This gear drives the hollow reducer that turns a welding robot's tool. The welding hose's rotary coupling passes through its middle, in a 50 mm housing that stands still, so a 56 mm bore must stay clear.

It meshes with a 34-tooth pinion, module 1, 20° pressure angle, 49 mm away. Take the rear face of the teeth as zero, forward positive; the pinion's teeth cover −1 to 9 mm.

- Ahead, the reducer's input sleeve has a 60 mm socket from 10 to 20 mm. The gear is its only drive and has no other bearing.
- Behind, a 60 × 72 × 8 lip seal sits from −10 to −2 mm and runs on the gear.

It turns at up to 3,050 rpm and passes 3 N m at peak. Play between the teeth is divided by 30 at the tool; 0.1 mm is acceptable. Grease inside. We need 400 a year.

A centre distance of 49 mm with 34 teeth leaves 64 for this gear: (34 + 64)/2 = 49. The root circle is 61.5 mm, so only 2.75 mm of rim remains over the bore. A full quench would pull so thin a ring out of round.

It need not be hard. At 3 N m the teeth carry 3 / 0.032 = 94 N over an 8 mm face. I take 42CrMo4 bar already tempered, turn it and finish-hob the teeth, with 0.05 mm taken off each tooth for play.

Both hubs are about 60 mm across. The rear one, 9 mm long, is the seal's track; it alone is induction-hardened, because the lip would wear a groove. The front one is 60.04 mm and is pressed 10 mm deep into the 60 mm socket. A key would not fit in a 2 mm wall. Both hubs are ground first, and the teeth are finish-hobbed true to them.

CAD program (FreeCAD, mm):

```python
"""Axis 6 gear. Its axis is z, forward positive; the brief's zero, the rear face of the teeth, lies at z = 128."""

import FreeCAD as App
import Part
from FreeCAD import Vector
from math import acos, cos, degrees, pi, radians, sin, tan

LEAD_IN = 0.5
BACKLASH = 0.05  # off each tooth; every spur stage lies ahead of a reducer
REDUCER_6_SHOULDER = 23
REDUCER_6_SOCKET = 60
REDUCER_6_SOCKET_FLOOR = 5
HEAD_FRONT = 168
A6_MODULE = 1
A6_GEAR = 64
A6_GEAR_X = 128
A6_FACE = 8
FLANGE_BORE = 56
CAP_PILOT = 2


def polar(r, angle):
    return Vector(r * cos(radians(angle)), r * sin(radians(angle)), 0)


def gear_outline(module, teeth, backlash=BACKLASH, addendum=1, dedendum=1.25):
    """Involute teeth of 20 degrees, the first on the x axis."""
    pitch = module * teeth / 2
    base, root, tip = pitch * cos(radians(20)), pitch - dedendum * module, pitch + addendum * module
    involute = lambda r: tan(acos(min(base / r, 1))) - acos(min(base / r, 1))
    half = lambda r: degrees((pi * module / 2 - backlash) / (2 * pitch) + involute(pitch) - involute(r))
    edges = []
    for k in range(teeth):
        rising, falling = ([polar(r, 360 * k / teeth + side * half(r)) for r in (root, pitch, tip)] for side in (-1, 1))
        following = polar(root, 360 * (k + 1) / teeth - half(root))
        edges += [Part.Arc(*rising).toShape(), Part.LineSegment(rising[2], falling[2]).toShape(),
                  Part.Arc(*falling[::-1]).toShape(), Part.LineSegment(falling[0], following).toShape()]
    return Part.Face(Part.Wire(edges))


def turned(profile):
    """Revolves a list of (diameter, z), with z rising, into a solid about the z axis."""
    corners = profile + [(0, profile[-1][1]), (0, profile[0][1])]
    points = [Vector(d / 2, 0, z) for d, z in corners]
    face = Part.Face(Part.makePolygon(points + points[:1]))
    return face.revolve(Vector(0, 0, 0), Vector(0, 0, 1), 360)


def steps(start, *lands, bore=False):
    """A stepped profile from lands (diameter, to z), with a lead-in on both ends."""
    points = []
    for d, z in lands:
        points += [(d, start), (d, z)]
        start = z
    edge = 2 * LEAD_IN if bore else -2 * LEAD_IN
    (d0, z0), (d1, z1) = points[0], points[-1]
    return [(d0 + edge, z0), (d0, z0 + LEAD_IN), *points[1:-1], (d1, z1 - LEAD_IN), (d1 + edge, z1)]


REDUCER_6_X = HEAD_FRONT - CAP_PILOT - REDUCER_6_SHOULDER
GEAR_SEAL_X = 118

GEAR_6_END, GEAR_6_HUBS = REDUCER_6_X + REDUCER_6_SOCKET_FLOOR, (REDUCER_6_SOCKET, REDUCER_6_SOCKET + 0.04)

# The hubs meet inside the toothed rim
hubs = turned(steps(GEAR_SEAL_X + 1, (GEAR_6_HUBS[0], A6_GEAR_X + A6_FACE / 2), (GEAR_6_HUBS[1], GEAR_6_END)))
bore = turned(steps(GEAR_SEAL_X + 1, (FLANGE_BORE, GEAR_6_END), bore=True))

rim = gear_outline(A6_MODULE, A6_GEAR).extrude(Vector(0, 0, A6_FACE))
rim.translate(Vector(0, 0, A6_GEAR_X))

result = hubs.fuse(rim).cut(bore).removeSplitter()
Part.show(result)
```
